Each rear wheel of a robot mower has its motor in the hub, and this piece closes the hub's inner side and carries one of its two bearings. It turns with the wheel, on a standing 17 mm axle. From the hub's joint face, positive into the motor: the hub's bore is 132, its flange 161 across. The magnet ring begins at 5.5 and the windings, within 116 diameter, at 4. The bearing, 17 x 35 x 10, sits from 0 to 10, with up to 550 N radially; a shaft seal 17 x 30 x 5 starts at -6. Five M3 threads lie on a 151 circle, and midway between them stand five screw heads, 7.4 wide and 3.2 high. A fixed clamp stands at -13. Wet grass and hosing must stay out, IP66. The yearly number is 60,000.

Bearing and seal must run true with the hub's bore, in a warm, wet place. A380 is die-cast near to shape. Spigot, O-ring groove and both seats are then turned in one chucking, so their errors don't add up.

- **Spigot:** 131.9 in the 132 bore and 5 mm long, so it ends 0.5 short of the magnets. Its groove, 128.8 across, squeezes a 2 mm O-ring by a fifth.
- **Bearing seat:** 34.98, a light press, since the outer ring turns with the load standing still. Over 35 x 10 mm, 550 N is only 1.6 MPa.
- **Seal seat:** 30 across, on the weather side of the bearing, behind a thin lip. The nose ends at -7.5 and clears the clamp by 5.5.
- **Flange:** 3 mm thick, with countersunk holes for M3 screws. Five open slots, 9 mm wide, pass the other screws' heads, so both circles share one radius.

Powder coat protects the casting.

The model, in CadQuery:

```python
"""Hub cover. z runs from the mower's middle outward, into the motor; the hub's joint face lies at z = 176."""

import math
import cadquery as cq

DRAFT = 1
RACE_GRIP = 0.02
RIM_SCREW_R = 75.5
HUB_FACE = 176
HUB_FLANGE_R = 80.5
HUB_BORE = 132
HUB_END, HUB_COVER_T, HUB_SPIGOT = 208, 3, 5
INNER_BEARING = (17, 35, 10)
HUB_SEAL = (17, 30, 5)
HUB_SEAL_Z = 170
RING_GROOVE = (128.8, HUB_FACE + 1.2, HUB_FACE + 3.8)  # for an O-ring 128 x 2: diameter, from, to


def lean(height, draft=DRAFT):
    """How far a drafted wall moves in over that height."""
    return abs(height) * math.tan(math.radians(draft))


def turned(points):
    """A round piece from half of its section, (radius, z) points revolved about Z."""
    return cq.Workplane("XZ").polyline(points).close().revolve(360, (0, 0, 0), (0, 1, 0))


def tab(length, width, z0, z1):
    """A lug along +x, round about the origin, narrowing toward z1 by the draft."""

    def profile(inset):
        return (
            cq.Sketch()
            .rect(length + width / 2 - 2 * inset, width - 2 * inset)
            .vertices("<X")
            .fillet(width / 2 - 0.5 - inset)
        )

    middle = (length - width / 2) / 2
    return (
        cq.Workplane("XY")
        .placeSketch(
            profile(0).moved(cq.Location(cq.Vector(middle, 0, z0))),
            profile(lean(z1 - z0)).moved(cq.Location(cq.Vector(middle, 0, z1))),
        )
        .loft(ruled=True)
    )


def chamfered_bore(d, mouth, floor, lead_in=0.5):
    """(radius, z) down a bore, from its chamfered mouth to its floor."""
    return [(d / 2 + lead_in, mouth), (d / 2, mouth + math.copysign(lead_in, floor - mouth)), (d / 2, floor)]


def turned_away(path, to):
    """What a tool takes off between its path and the plane z = to."""
    return turned([*path, (path[-1][0], to), (path[0][0], to)])


def around(shape, start=0):
    """Five of the shape, on the circle of the rim's screws."""
    return (
        cq.Workplane("XY")
        .polarArray(RIM_SCREW_R, start, 360, 5)
        .eachpoint(lambda loc: shape.moved(loc), True)
        .vals()
    )


def hub_cover_casting():
    r, seat, seal, z = HUB_BORE / 2, INNER_BEARING[1] / 2, HUB_SEAL[1] / 2, HUB_FACE
    top, back, nose = z + INNER_BEARING[2], z - HUB_COVER_T, HUB_SEAL_Z - 1.5
    casting = turned([
        (9.5, nose), (19, nose), (21, back), (HUB_FLANGE_R - 0.2, back), (HUB_FLANGE_R, z + 0.5),
        (r + 0.5, z + 0.5), (r + 0.3, z + HUB_SPIGOT), (r - 4.3, z + HUB_SPIGOT), (r - 4.6, z),
        (seat + 4, z), (seat + 3.5, top), (seat - 0.3, top), (seat - 0.7, z + 0.4),
        (seal - 0.3, z + 0.4), (seal - 0.6, HUB_SEAL_Z + 0.4), (9.6, HUB_SEAL_Z + 0.4),
    ])

    height = z + 0.5 - back
    hole = cq.Solid.makeCone(3.3 / 2 + lean(height, 2), 3.3 / 2, height, cq.Vector(0, 0, back))
    head = cq.Solid.makeCone(6.72 / 2, 6.72 / 2 - 2, 2, cq.Vector(0, 0, back))  # ISO 10642 M3
    room = tab(RIM_SCREW_R, 9, back, z + 0.5).val()  # room for the heads of the rim's screws
    for tool in [*around(hole, 36), *around(head, 36), *around(room)]:
        casting = casting.cut(cq.Workplane(obj=tool))
    return casting


HUB_COVER_TURNED = [
    (HUB_BORE / 2 - 0.55, HUB_FACE + HUB_SPIGOT),
    (HUB_BORE / 2 - 0.05, HUB_FACE + HUB_SPIGOT - 0.5),
    (HUB_BORE / 2 - 0.05, HUB_FACE),
    (HUB_FLANGE_R + 1, HUB_FACE),
]
HUB_COVER_SEATS = [
    *chamfered_bore(INNER_BEARING[1] - RACE_GRIP, HUB_FACE + INNER_BEARING[2], HUB_FACE, 0.6),
    *chamfered_bore(HUB_SEAL[1], HUB_FACE, HUB_SEAL_Z),
    (9, HUB_SEAL_Z),
]


def ring_of(inside, outside, z0, z1):
    return cq.Workplane("XY", origin=(0, 0, z0)).circle(outside / 2).circle(inside / 2).extrude(z1 - z0)


result = (
    hub_cover_casting()
    .cut(turned_away(HUB_COVER_TURNED, HUB_END))
    .cut(turned_away(HUB_COVER_SEATS, HUB_END))
    .cut(ring_of(RING_GROOVE[0], HUB_BORE + 1, *RING_GROOVE[1:]))
)
```
